- Carries the outer tube of a drone's folding arm and swings with it. Datum: arm axis beside the hinge; x outward, z up.
- Hinge: upright 5.95 mm pin at y = -31, between fork arms whose inner faces lie at z = ±14.
- Fixed half: stop face at x = 2, and a half-round tongue on the +y side out to x = 58, bore about 35.2.
- Lock sleeve, coaxial: bore 43.2 with a right-hand 60 degree thread, pitch 5, 1.5 deep, engaging over three turns from x = 14; then a cone, radius 21.4 at x = 48.5 and 18.7 at x = 69.
- Outer tube: 30 x 1.5, starting at x = 39.
- A plug 22.4 across corners passes through.
- Load: 116 N upward at x = 371, outdoors, in crop spray.
- 9,000 a year.

This piece has to be hinge, half a screw thread and tube socket at once, which suits a moulding. PA6-GF30 is stiff and doesn't rust.

The half shell is 42.8 mm outside and 36.6 mm inside. Near the hinge the moment is 116 x 361 = 42 N m. If this half carried it alone, the stress would be 42 N m / 1,790 mm³ = 23 MPa, and the tongue shares it.

The cone is two narrow ribs instead of a solid band, and three 5 mm slots core out the knuckle, so no thick lump sinks. The knuckle is 27.6 mm high, with 0.2 mm of play at each fork arm.

Behind the flange the slots run on, 4 mm deep. With a flange 1 mm thicker toward the hinge, each would end there in a slit 0.5 mm wide at its mouth and nothing at its floor, and steel that thin breaks. So the flange's face toward the hinge lies at x = 6.5 at the rim. The steel is 1 to 1.5 mm thick, and the flange 1.5 mm at its rim and 2.5 mm at its root.

The tube's seat runs 34 mm, to x = 73. It is bored to 30.1 mm after moulding, for a glued and riveted joint, and the pin's hole is reamed. The cable way narrows to 26.4 mm, less than the tube's 27 mm bore, so leads never meet the tube's edge.

The part in CadQuery (millimetres):

```python
"""Moving fold half."""

import math
import cadquery as cq

DRAFT = 1
OUTER_D, OUTER_WALL = 30, 1.5
SEAT_PLAY, LEAD_IN = 0.1, 0.5
PIN_Y = -31
PIN_D = 6
BUTT_X = 2
BORE_D = 36.6
WAY_D = 26.4
FLANGE_X, FLANGE_T, FLANGE_D, FLANGE_SLOPE = 6.5, 2, 51, 0.5  # far enough from the knuckle's web for 1 mm of mould steel between them
LUG_R = 7.5
FORK_Z = 14
FORK_PLAY = 0.2
KNUCKLE_SLOTS, KNUCKLE_SLOT, KNUCKLE_HUB_R = (-8.5, 0, 8.5), 5, 5
SHELL_D, TONGUE_X, SHELL_END, TONGUE_PLAY = 42.8, 58, 31, 0.3  # the two half shells under the sleeve
LOCK_PITCH = 5
LOCK_TURNS = 3
LOCK_X = 14
LOCK_DEPTH = 1.5
LOCK_BASE = 3.2
NECK_D, THROAT_D, THROAT_X, NECK_END, OUTER_X = 36.6, 34.8, 36, 73, 39  # the neck lies under the sleeve, and its throat within the tongue
OUTER_RIVET_X, OUTER_RIVET_HOLE, OUTER_RIVET_GRIP, OUTER_RIVET_SEAT = 63.5, 3.1, 4.2, 6.5
CONE = ((48.5, 21.4), (69, 18.7))  # x and radius of the lock cone's two ends
CONE_RIBS = ((48.5, 51.8), (54.2, 57.5))  # the moving half's share of the cone, opposite the tongue's


def sin(degrees):
    return math.sin(math.radians(degrees))


def cos(degrees):
    return math.cos(math.radians(degrees))


def tan(degrees):
    return math.tan(math.radians(degrees))


def turned(profile, arc=360, start=45):
    """A solid of revolution about x from (along the axis, radius) corners."""
    return (
        cq.Workplane("XY")
        .transformed(rotate=(start, 0, 0))
        .polyline(profile)
        .close()
        .revolve(arc, (0, 0, 0), (1, 0, 0))
    )


def thread_ridge(radius, depth, base, pitch, turn=1.0, flank=30):
    """Part of a turn of a right-hand stub thread about z, rising from +x at z = 0. A negative depth points inward."""
    sunk = math.copysign(0.3, depth)
    foot, crest = base / 2 + 0.3 * tan(flank), base / 2 - abs(depth) * tan(flank)
    path = cq.Wire.makeHelix(pitch, pitch * turn, radius)
    return (
        cq.Workplane("XZ")
        .polyline([(radius - sunk, -foot), (radius + depth, -crest), (radius + depth, crest), (radius - sunk, foot)])
        .close()
        .sweep(path, isFrenet=True)
    )


ALONG_ARM = cq.Location(cq.Plane(origin=(0, 0, 0), xDir=(0, 0, -1), normal=(1, 0, 0)))  # a thread about z laid along x, starting underneath
FLANGE_RIM = [(FLANGE_X, FLANGE_D / 2), (FLANGE_X + FLANGE_T - FLANGE_SLOPE, FLANGE_D / 2), (FLANGE_X + FLANGE_T, SHELL_D / 2)]


def half_thread():
    """The lock thread's ridges on the moving half shell."""
    half_turn = thread_ridge(SHELL_D / 2, LOCK_DEPTH, LOCK_BASE, LOCK_PITCH, 0.5).val()
    return [
        half_turn.moved(ALONG_ARM * cq.Location(cq.Vector(0, 0, LOCK_X + (k + 0.5) * LOCK_PITCH), cq.Vector(0, 0, 1), 180))
        for k in range(LOCK_TURNS)
    ]


def cone_r(x):
    (x0, r0), (x1, r1) = CONE
    return r0 + (r1 - r0) * (x - x0) / (x1 - x0)


def knuckle_slot():
    """It cores the knuckle out, round its hub."""
    top = -FLANGE_D / 2 + 2.5
    return (
        cq.Workplane("XY")
        .moveTo(KNUCKLE_HUB_R, PIN_Y)
        .threePointArc((0, PIN_Y - KNUCKLE_HUB_R), (-KNUCKLE_HUB_R, PIN_Y))
        .lineTo(-KNUCKLE_HUB_R, top)
        .lineTo(-15, top)
        .lineTo(-15, top - 20)
        .lineTo(15, top - 20)
        .lineTo(15, top)
        .lineTo(FLANGE_X, top)
        .lineTo(FLANGE_X, top + 8)
        .lineTo(KNUCKLE_HUB_R, top + 8)
        .close()
        .extrude(KNUCKLE_SLOT / 2, both=True)
    )


def moving_knuckle():
    """The knuckle and its web, drafted both ways from the middle."""
    height = FORK_Z - FORK_PLAY
    corners = [
        (BUTT_X, PIN_Y),
        (LUG_R * cos(35), PIN_Y - LUG_R * sin(35)),
        (FLANGE_X + FLANGE_T - 0.1, PIN_Y + 3),
        (FLANGE_X + FLANGE_T - 0.1, -14),
        (BUTT_X, -14),
        (BUTT_X, PIN_Y),
    ]
    profile = cq.Sketch().polygon(corners).push([(0, PIN_Y)]).circle(LUG_R - 0.2).reset().clean()
    upper = cq.Workplane("XY").placeSketch(profile).extrude(height, taper=DRAFT)

    middle = profile.faces().val().outerWire()
    end = middle.offset2D(-height * tan(DRAFT), "intersection")[0].translate(cq.Vector(0, 0, -height))
    knuckle = upper.union(cq.Workplane(obj=cq.Solid.makeLoft([middle, end])))

    slot = knuckle_slot()
    for z in KNUCKLE_SLOTS:
        knuckle = knuckle.cut(slot.translate((0, 0, z)))
    return knuckle


shell, neck, throat, past_tongue = SHELL_D / 2, NECK_D / 2, THROAT_D / 2, TONGUE_X + TONGUE_PLAY
ribs = [corner for x0, x1 in CONE_RIBS for corner in ((x0 - 0.3, neck), (x0, cone_r(x0)), (x1, cone_r(x1)), (x1 + 0.3, neck))]
shell_profile = [(BUTT_X, 0), (BUTT_X, shell), (FLANGE_X - FLANGE_SLOPE, shell), *FLANGE_RIM, (SHELL_END, shell), (THROAT_X + 1, neck), *ribs, (past_tongue + 1, neck), (past_tongue + 1, 0)]
neck_profile = [(THROAT_X, 0), (THROAT_X, throat - 2.5), (THROAT_X + 1, throat), (past_tongue, throat), (past_tongue + 0.3, neck), (NECK_END - 0.6, neck), (NECK_END, neck - 0.6), (NECK_END, 0)]

half = turned(shell_profile, 180, 90).union(turned(neck_profile))

# The rivets' seats, on top and underneath
seat_r = OUTER_D / 2 - OUTER_WALL + OUTER_RIVET_GRIP
for side in (1, -1):
    half = half.cut(
        cq.Workplane(
            obj=cq.Solid.makeCone(
                OUTER_RIVET_SEAT / 2,
                OUTER_RIVET_SEAT / 2 + 0.2,
                1,
                cq.Vector(OUTER_RIVET_X, 0, side * seat_r),
                cq.Vector(0, 0, side),
            )
        )
    )

half = half.union(moving_knuckle())
for ridge in half_thread():
    half = half.union(cq.Workplane(obj=ridge))

# The cable way, from the hinge. It is narrower than the tube, whose end it hides.
way = WAY_D / 2
half = half.cut(turned([(BUTT_X - 1, 0), (BUTT_X - 1, BORE_D / 2), (SHELL_END, BORE_D / 2 - 0.5), (THROAT_X + 1.5, way + 0.1), (OUTER_X, way), (OUTER_X, 0)]))

# The bored seat for the tube, with its lead-in
seat = (OUTER_D + SEAT_PLAY) / 2
half = half.cut(turned([(NECK_END, 0), (NECK_END, seat + LEAD_IN), (NECK_END - LEAD_IN, seat), (OUTER_X, seat), (OUTER_X, 0)]))

half = half.cut(cq.Workplane("XY", origin=(OUTER_RIVET_X, 0, 0)).circle(OUTER_RIVET_HOLE / 2).extrude(OUTER_D, both=True))
half = half.cut(cq.Workplane("XY", origin=(0, PIN_Y, 0)).circle(PIN_D / 2).extrude(FORK_Z, both=True))

result = half
```
